- Joins four ball blocks, a belt and the post of a plate stage into one slide. 200 a year.
- Datum: top of the blocks, midway between the rails; y along the travel.
- Blocks: 27 x 35 mm, centred at x ±60, y ±45. Each has four M3 threads, 20 mm across by 15 mm along, 3.5 mm deep.
- Belt clamp: top face at the datum, M3 threads at (12.9, ±10).
- Stage post: stands on this part, 12.7 x 110 mm, centred. M4 screws come down through it at y 0 and ±45 and reach 5.6 mm below its foot.
- The left rail's M3 screws, on x = -60, are tightened from above with this part in place and run along.
- Loads: stage 3 kg; a hand presses 20 N down, 160 mm to one side; belt 48 N at most. Speed 200 mm/s.
- Room: y ±80; deck 27 mm above the datum.

This is a flat plate that must stay flat, so I use 6061 plate 7.94 mm thick. The blank and its windows are cut by laser; the holes are milled, because they set how the blocks sit. It is anodised.

At 152 x 120 mm the plate covers the threads of all four blocks. The block screws sink 2.94 mm, which leaves 5 mm under their heads, so an M3x8 screw enters the block by 3 mm and stops 0.5 mm short of its floor. The post's M4 threads go right through.

A slot 9 x 48 mm over the left rail lets a key reach its screws. That rail can then be tightened as the carriage runs along and sets it parallel.

Two windows of 24 x 80 mm save mass between post and rails. They leave 40 mm of width there. With weight and hand load together, about 2,060 N mm on 420 mm³ gives 5 MPa.

The part in CadQuery (millimetres):

```python
"""Y carriage."""

import math
import cadquery as cq

BOTH = (-1, 1)
SLAB = 7.94
CLEAR = {3: 3.4, 4: 4.5, 6: 6.6}
COUNTERBORE = {3: 6.0, 4: 8.0, 6: 11.0}
MGN12C = (12, 8, 13, 27, 35, 20, 15, 3.5, 25)
Y_SINK = SLAB - 5
BELT_LEAD = 40
PULLEY_R = BELT_LEAD / math.tau
ANCHOR_SCREWS = (10, 6.5)
Y_MIDDLE = 98
Y_RAILS_X = (38, 158)
Y_BLOCKS = (-45, 45)
BLADE_SCREWS = (-45, 0, 45)


def square(x, y, a, b=None):
    """Four points round x, y, a apart in x and b apart in y."""
    return [(x + i * a / 2, y + j * (b or a) / 2) for i in BOTH for j in BOTH]


def block(x0, x1, y0, y1, z0, z1, r):
    return (
        cq.Workplane("XY", origin=((x0 + x1) / 2, (y0 + y1) / 2, z0))
        .rect(x1 - x0, y1 - y0)
        .extrude(z1 - z0)
        .edges("|Z")
        .fillet(r)
    )


def block_holes(rail, x, y):
    return square(x, y, rail[5], rail[6])


Y_BLOCK_HOLES = [p for x in Y_RAILS_X for y in Y_BLOCKS for p in block_holes(MGN12C, x - Y_MIDDLE, y)]
Y_ANCHOR_HOLES = [(PULLEY_R + ANCHOR_SCREWS[1], s * ANCHOR_SCREWS[0]) for s in BOTH]

rail = Y_RAILS_X[0] - Y_MIDDLE
carriage = block(-76, 76, -60, 60, 0, SLAB, 4)
for x0, x1 in ((-44, -20), (20, 44)):
    carriage = carriage.cut(block(x0, x1, -40, 40, 0, SLAB, 8))
carriage = carriage.cut(block(rail - 4.5, rail + 4.5, -24, 24, 0, SLAB, 4))  # for the key that tightens the floating rail
carriage = (
    carriage.faces(">Z")
    .workplane(origin=(0, 0, SLAB))
    .pushPoints(Y_BLOCK_HOLES)
    .cboreHole(CLEAR[3], COUNTERBORE[3], Y_SINK)
)
carriage = (
    carriage.faces(">Z")
    .workplane(origin=(0, 0, SLAB))
    .pushPoints(Y_ANCHOR_HOLES)
    .hole(CLEAR[3])
)
carriage = (
    carriage.faces(">Z")
    .workplane(origin=(0, 0, SLAB))
    .pushPoints([(0, y) for y in BLADE_SCREWS])
    .hole(4)
)

result = carriage
```
